- Job: sit on a robot's elbow and pass the levelling motion from a lower rod to an upper one. It stays level while the arm moves.
- Datum: the elbow's axis; x forward, y up.
- Elbow: a sealed double-row roller bearing, 60 × 95 × 46 mm, fitted from the near side and closed by a cap with six M5 screws on a 112 mm circle.
- Lower rod's pin at (-375, 195), upper rod's at (300, 305); both 40 mm diameter, held over 50 mm.
- The lower rod runs 51 mm to the near side of the middle plane, the upper rod 51 mm to the far side.
- Worst loads, in an emergency stop: 19 kN from the lower rod, 28 kN from the upper.
- Its weight rides on the arm. Outdoors.
- 150 a year.

Three bores must keep their places, and the weight counts because the arm lifts it. That points to aluminium A356, sand-cast and heat-treated to T6, with all three bosses faced and bored in one set-up.

The body is a plate 36 mm thick with hollowed sides and a three-cornered window in the middle. The upper rod pulls 51 mm off the plate, so 28 kN bends it sideways with 1.4 kN m. Across the 96 mm wide corner, that is about 70 MPa against a yield of 165.

The pin bosses are 50 mm wide. The same offset tips the pin, so the pressure at the bore's edge reaches about 100 MPa: 14 direct and 86 from the 1.4 kN m. The hub is 53 mm wide: a 50 mm deep seat takes the bearing and the cap's spigot, and a 3 mm lip stops the bearing. Draft runs both ways from the middle plane, so the mould parts there.

The part in FreeCAD (millimetres):

```python
"""Triangle."""

import math

import FreeCAD as App
import Part
from FreeCAD import Vector

REAR, FRONT = Vector(-375, 195, 0), Vector(300, 305, 0)  # the triangle's pins, from the elbow
DRAFT = 1.5
LEAD_IN = 1  # a bore's chamfer
EDGE_BREAK = 1  # where a milled face meets the cast skin
EYE_LIP = 3
HOST_W = 50
EYE_BEARING = (40, 68, 38)  # SL04 5008, sealed
HUB_BEARING = (60, 95, 46)  # SL04 5012, sealed
PRESS = 0.03
HUB_CAP_PCD = 112
TRIANGLE_HUB_R, TRIANGLE_HUB_FACE = 88, 28
TRIANGLE_T = 36
TRIANGLE_WINDOW = [(-250, 188), (10, 128), (215, 272)]
HORN_R = 48
PITCH = {3: 0.5, 4: 0.7, 5: 0.8, 6: 1, 8: 1.25, 10: 1.5, 12: 1.75, 16: 2, 20: 2.5}
TAP_DRILL = {3: 2.5, 4: 3.3, 5: 4.2, 6: 5, 8: 6.8, 10: 8.5, 12: 10.2, 16: 14, 20: 17.5}
UP = App.Rotation()
OVER = App.Rotation(Vector(0, 1, 0), 180)  # looks the other way, its Y kept


def outline(corners, radius):
    """The corner circles (x, y, r) of a polygon with round corners, taken anticlockwise."""
    points = [Vector(x, y, 0) for x, y in corners]
    circles = []
    for before, corner, after in zip(points[-1:] + points[:-1], points, points[1:] + points[:1]):
        u, v = (before - corner).normalize(), (after - corner).normalize()
        centre = corner + (u + v).normalize() * (radius / math.sin(u.getAngle(v) / 2))
        circles.append((centre.x, centre.y, radius))
    return circles


def belt(circles, z=0, inset=0):
    """The outline round a ring of circles (x, y, r), taken anticlockwise; a negative radius makes a hollow."""
    circles = [(x, y, r - inset) for x, y, r in circles]
    runs = []
    for (x0, y0, r0), (x1, y1, r1) in zip(circles, circles[1:] + circles[:1]):
        out = math.atan2(y1 - y0, x1 - x0) - math.acos((r0 - r1) / math.hypot(x1 - x0, y1 - y0))
        way = Vector(math.cos(out), math.sin(out), 0)
        runs.append((Vector(x0, y0, z) + way * r0, Vector(x1, y1, z) + way * r1, way))
    edges = []
    for (a, b, way), (c, _, next_way), (x, y, r) in zip(runs, runs[1:] + runs[:1], circles[1:] + circles[:1]):
        middle = Vector(x, y, z) + (way + next_way).normalize() * r
        edges.append(Part.LineSegment(a, b).toShape())
        edges.append(Part.Arc(b, middle, c).toShape())
    return Part.Wire(edges)


def drafted(circles, low, parting, high, edge=0, draft=DRAFT):
    """A belt on the parting plane, drawn down to low and up to high with draft; edge rounds its two ends."""
    slope = math.tan(math.radians(draft))
    sections = [belt(circles, z, abs(z - parting) * slope) for z in (low, parting, high)]
    slab = Part.makeLoft(sections, True, True)
    if edge:
        ends = [e for e in slab.Edges if all(abs(v.Z - parting) > 0.01 for v in e.Vertexes)]
        slab = slab.makeFillet(edge, ends)
    return slab


def turned(profile):
    """A solid of revolution about Z from corners (r, z)."""
    points = [Vector(r, 0, z) for r, z in profile]
    face = Part.Face(Part.makePolygon(points + points[:1]))
    return face.revolve(Vector(0, 0, 0), Vector(0, 0, 1), 360)


def boss(r, low, parting, high):
    """A round boss, widest at the parting."""
    slope = math.tan(math.radians(DRAFT))
    return turned([(0, low), (r - abs(parting - low) * slope, low), (r, parting), (r - abs(high - parting) * slope, high), (0, high)])


def circle(pcd, count):
    angles = [2 * math.pi * k / count for k in range(count)]
    return [Vector(pcd / 2 * math.cos(a), pcd / 2 * math.sin(a), 0) for a in angles]


def both(z, at):
    """The two faces of a hub that is 2 z wide."""
    return [App.Placement(at + Vector(0, 0, z), UP), App.Placement(at - Vector(0, 0, z), OVER)]


def cutter(d, deep):
    r = d / 2
    core, end = TAP_DRILL[d] / 2, deep + 3 * PITCH[d]
    return turned([(0, 0.5), (r, 0.5), (r, -deep), (core, -deep), (core, -end), (0, -end - 0.6 * core)])


def cut_holes(part, table):
    tools = []
    for places, d, depth in table:
        for place in places:
            tools.append(cutter(d, depth).transformed(place.toMatrix()))
    return part.cut(tools)


def cut_seats(part, table):
    tools = []
    for place, d, deep, through in table:
        r = d / 2
        if through:
            end = [(r, LEAD_IN - deep), (r + LEAD_IN, -deep), (r + LEAD_IN, -deep - 1), (0, -deep - 1)]
        else:
            end = [(r, -deep), (0, -deep)]
        tool = turned([(0, 1), (r + LEAD_IN, 1), (r + LEAD_IN, 0), (r, -LEAD_IN), *end])
        tools.append(tool.transformed(place.toMatrix()))
    return part.cut(tools)


def rims(faces, r, rise=0):
    """Those of bosses of radius r, whose faces stand rise above the parting."""
    return [(face, r - rise * math.tan(math.radians(DRAFT))) for face in faces]


def break_rims(part, table):
    tools = []
    for place, r in table:
        tool = turned([(r - EDGE_BREAK - 0.5, 0.5), (r + 0.5, -EDGE_BREAK - 0.5), (r + 0.5, 0.5)])
        tools.append(tool.transformed(place.toMatrix()))
    return part.cut(tools)


def host_seats(faces):
    return [(p, EYE_BEARING[0], HOST_W, True) for p in faces]


HOST_FACE = Vector(0, 0, HOST_W / 2)
HUB_FACE = Vector(0, 0, TRIANGLE_HUB_FACE)
HUB_CAP_SCREWS = circle(HUB_CAP_PCD, 6)
HUB_CORED = HUB_BEARING[1] - 11  # the hole that the casting has there
# place, d, depth, through: with a lead-in at both ends
TRIANGLE_SEATS = host_seats([App.Placement(pin + HOST_FACE, UP) for pin in (REAR, FRONT)]) + [
    (App.Placement(HUB_FACE, UP), HUB_BEARING[1] - PRESS, TRIANGLE_HUB_FACE + HOST_W / 2 - EYE_LIP, False)
]
# place, r: the outer edge of a faced boss
TRIANGLE_RIMS = [
    *rims([App.Placement(HUB_FACE, UP), App.Placement(-HOST_FACE, OVER)], TRIANGLE_HUB_R - 14, HOST_W / 2),
    *rims([face for pin in (REAR, FRONT) for face in both(HOST_W / 2, pin)], HORN_R - 9, HOST_W / 2),
]
# places, d, depth of tapped holes
TRIANGLE_HOLES = [([App.Placement(HUB_FACE + p, UP) for p in HUB_CAP_SCREWS], 5, 12)]


def triangle_casting():
    body = drafted(
        [(0, 0, TRIANGLE_HUB_R), (388, -78, -300), (FRONT.x, FRONT.y, HORN_R), (REAR.x, REAR.y, HORN_R), (-419, -282, -400)],
        -TRIANGLE_T / 2, 0, TRIANGLE_T / 2, 6,
    )
    body = body.cut(drafted(outline(TRIANGLE_WINDOW, 16), -TRIANGLE_T, 0, TRIANGLE_T, draft=-2))
    bosses = [boss(TRIANGLE_HUB_R - 14, -HOST_W / 2, 0, TRIANGLE_HUB_FACE)]
    for pin in (REAR, FRONT):
        bosses.append(boss(HORN_R - 9, -HOST_W / 2, 0, HOST_W / 2).translated(pin))
    body = body.fuse(bosses).removeSplitter()
    r = HUB_CORED / 2
    return body.cut(turned([(0, -40), (r + 1, -40), (r, 0), (r + 1, 40), (0, 40)]))


triangle = triangle_casting()
triangle = break_rims(triangle, TRIANGLE_RIMS)
triangle = cut_seats(triangle, TRIANGLE_SEATS)
triangle = cut_holes(triangle, TRIANGLE_HOLES)

result = triangle.removeSplitter()
Part.show(result)
```
